A robot's hand turns under a reducer. This part limits that turn and must give way in a crash instead of breaking the gears.

Heights are measured down from the underside of the reducer's flange.
- The reducer's fixed housing is a plain cylinder, 104 mm across, from 0 to 44. It has no holes. Screw heads on a 122 mm circle reach down to 8.
- The turning flange below carries a hardened 12 mm pin on a radius of 68 mm; its top is at 32.
- Range 330 degrees, with a firm stop 5 degrees past each end.
- A proximity switch turns with the hand, at the same angle as the flange's pin and at heights from 10 to 28, its face at a radius of 101 mm and a gap of 3. It must see this part from 2 degrees past each end.
- The drive's peak of 300 N m must be held; above 400 N m the stop must slip and take up 145 J.
- 200 a year.

With no holes in the housing, the stop has to grip by friction, and that also gives the slip. It's a slit collar, laser-cut from 20 mm S355 and bored to 104, with a 12 mm wall. An M8 across the 5 mm slit tightens it. As a band it holds 2 x pi x 0.12 x 10.2 kN x 0.052 m = 400 N m, an easy pull for an M8. But friction can lie anywhere from 0.1 to 0.2, which at that pull gives 330 to 670 N m. So the screw isn't tightened to a set torque: each collar is turned on its housing with a lever, and the screw adjusted until it just slips at 400 N m. Slipping 21 degrees takes 400 x 0.367 = 147 J.

Opposite the slit, a hole at radius 68 keeps a pressed-in, hardened 12 mm dowel that hangs down to meet the flange's. Two 12 mm pins on that radius touch 10.1 degrees apart, so the stop comes 4.9 degrees past each end.

Around the dowel the collar grows into a lobe out to radius 98, 13 degrees to each side. That is the switch's target, and its edges lie 2 degrees past the range. The 20 thickness fits between the screw heads and the turning pin.

The model, in build123d:

```python
"""Hand stop. z = 0 is its underside, 29 below the underside of the reducer's flange, and z points up."""

from build123d import *

CLEAR = {3: 3.4, 4: 4.5, 5: 5.5, 6: 6.6, 8: 9, 10: 11, 12: 13.5, 16: 17.5}  # ISO 273 medium
DOWEL_PRESS = 0.02  # off the reamed hole that keeps a hardened m6 pin: 0.01 to 0.04 tight


def both(value):
    return -value, value


PLATE = 20
HARD_DOWEL = (12, 30)
COLLAR = 128
COLLAR_LOBE = (98, 13)
COLLAR_EAR = (85, 28)
COLLAR_SLIT = 5
COLLAR_SCREW = 75
HAND_STOP_PIN = (-68, 0)
DOWN = (Align.CENTER, Align.CENTER, Align.MAX)
X = Vector(1, 0, 0)
Y = Vector(0, 1, 0)
FLIP = Rot(180, 0, 0)


def frame(origin, z, x=None):
    return Location(Plane(origin=origin, z_dir=z, x_dir=x))


def on(points, z, under=False):
    """Places at the points on a face at height z that looks up, or down."""
    return [Pos(x, y, z) * FLIP if under else Pos(x, y, z) for x, y in points]


def sector(inner, outer, half):
    """Part of a ring, that many degrees to each side of -x."""
    with BuildSketch() as shape:
        with BuildLine():
            near, far = (CenterArc((0, 0), r, 180 - half, 2 * half) for r in (inner, outer))
            Line(near @ 0, far @ 0)
            Line(near @ 1, far @ 1)
        make_face()
        fillet(shape.vertices(), 2)
    face = shape.face()
    return face if face.normal_at().Z > 0 else -face


def drilled(places, d, depth):
    with Locations(*places):
        Cylinder(d / 2, depth, align=DOWN, mode=Mode.SUBTRACT)


COLLAR_SEATS = [frame((COLLAR_SCREW, way * COLLAR_EAR[1] / 2, PLATE / 2), way * Y, X) for way in both(1)]


def closed_collar():
    """The hand's stop before it is slit."""
    with BuildPart() as collar:
        with BuildSketch():
            Circle(COLLAR / 2)
            add(sector(UNIT_BODY / 2, *COLLAR_LOBE))
            RectangleRounded(*COLLAR_EAR, 2, align=(Align.MIN, Align.CENTER))
        extrude(amount=PLATE)
        drilled([Pos(0, 0, PLATE)], UNIT_BODY, PLATE)
        drilled(on([HAND_STOP_PIN], PLATE), HARD_DOWEL[0] - DOWEL_PRESS, PLATE)
        drilled(COLLAR_SEATS[:1], CLEAR[8], COLLAR_EAR[1])
    return collar.part


UNIT_BODY = 104

with BuildPart() as stop:
    add(closed_collar())
    Box(COLLAR, COLLAR_SLIT, PLATE, align=(Align.MIN, Align.CENTER, Align.MIN), mode=Mode.SUBTRACT)

result = stop.part
```
